A sheet-metal operator tower hangs on a vehicle's side wall, and its front end must be closed flush with the bent hood and foot that meet it. From the wall's top outer edge, with outwards and up positive, their outer line runs through (-58, 0), (-58, 205), (43, 355), (255, 355) with a 30 mm radius, (255, -61.5), (60, -270), (0, -270) and back up the wall; the hood's other bends have a 3 mm outer radius and the foot's 4 mm. This end carries a selector and two sockets for 22.3 mm holes and, inside, a voice sounder on two M4 press-in studs 110 mm apart at (150, 270), and it takes half of a 300 N pull at the tower's top; 60 a year, white, indoors.

The end is a flat sheet that follows the hood and foot exactly, so the welds run along one visible edge and can be dressed flush. DC01 of 1.5 mm is laser cut, welded in, and powder coated white with the tower.

Flat as it is, it is the tower's stiffest member against the pull. At the wall's top edge, 150 N acting 355 mm higher gives 53 N m. The sheet is over 250 mm deep there, so the stress is only a few megapascals.

The selector and sockets stand in a row 105 mm above the wall's top, 100 mm apart, which leaves room for a hand and a plug at each. Two 4 mm holes take the sounder's studs.

Two slits of 166 × 3 mm just above the sounder let its voice out. They are narrow enough to keep fingers out, and all openings are cut with the outline.

CAD program (OpenSCAD, mm):

```openscad
// Tower front, in the vehicle's coordinates: outwards is -x, z is up, and the wall's top outer edge lies at x = -500, z = 600.

$fn = 96;

HALF_W = 500;
WALL_TOP = 600;
SKIN = 1.5;  // cover sheet; every sheet is bent at an inner radius of its thickness
FOLD = 2 * SKIN;
PANEL_HOLE = 22.3;  // IEC 60947-5-1 control
TOWER_IN = -442;
TOWER_OUT = -755;
TOWER_FRONT = -125;
TOWER_SHOULDER = 805;
TOWER_TOP = 955;
TOWER_R = 30;
DESK_ANGLE = 56;
// sloped foot
TOWER_WAIST = 540;
TOWER_LOW = 330;
TOWER_HEEL = 60;
FOOT_T = 2;
FITTING_Z = 705;
SELECTOR_X = -600;
SOCKET_STEP = 100;
SLITS_X = -645;
SLITS_Z = [917, 935];
SLIT_L = 166;
SLIT_W = 3;
SOUNDER_AT = [-650, 870];
BOX_STUDS = 110;
DESK_RUN = (TOWER_TOP - TOWER_SHOULDER) / tan(DESK_ANGLE);

// Points of the arc that rounds the convex corner p between its neighbours.
function corner_arc(before, p, after, r) =
    let (
        u = (p - before) / norm(p - before),
        v = (after - p) / norm(after - p),
        turn = atan2(cross(u, v), u * v),
        centre = p - u * r * tan(turn / 2) + r * [-u[1], u[0]],
        start = atan2(u[1], u[0]) - 90,
        steps = ceil($fn * turn / 360)
    )
    [for (k = [0 : steps]) centre + r * [cos(start + turn * k / steps), sin(start + turn * k / steps)]];

// Polygon from [x, y, corner radius], anticlockwise; radius 0 keeps the corner sharp.
module rounded(corners) {
    n = len(corners);
    xy = [for (c = corners) [c[0], c[1]]];
    polygon([
        for (i = [0 : n - 1])
            each corners[i][2] == 0
                ? [xy[i]]
                : corner_arc(xy[(i + n - 1) % n], xy[i], xy[(i + 1) % n], corners[i][2])
    ]);
}

module holes(spots, d) {
    for (spot = spots) translate(spot) circle(d = d);
}

module slot(length, width) {
    hull()
        for (side = [-1, 1])
            translate([side * (length - width) / 2, 0]) circle(d = width);
}

function pair(step, at = [0, 0]) = [at - [step / 2, 0], at + [step / 2, 0]];

module tower_outline() {
    rounded([
        [TOWER_IN, WALL_TOP, 0],
        [TOWER_IN, TOWER_SHOULDER, FOLD],
        [TOWER_IN - DESK_RUN, TOWER_TOP, FOLD],
        [TOWER_OUT, TOWER_TOP, TOWER_R],
        [TOWER_OUT, TOWER_WAIST - SKIN, 0],
        [-HALF_W - TOWER_HEEL, TOWER_LOW, 2 * FOOT_T],
        [-HALF_W, TOWER_LOW, 2 * FOOT_T],
        [-HALF_W, WALL_TOP, 0]
    ]);
}

translate([0, TOWER_FRONT + SKIN, 0])
    rotate([90, 0, 0])
        linear_extrude(height = SKIN)
            difference() {
                tower_outline();
                for (z = SLITS_Z)
                    translate([SLITS_X, z]) slot(SLIT_L, SLIT_W);
                holes([for (k = [-1 : 1]) [SELECTOR_X + k * SOCKET_STEP, FITTING_Z]], PANEL_HOLE);
                holes(pair(BOX_STUDS, SOUNDER_AT), 4);
            }
```
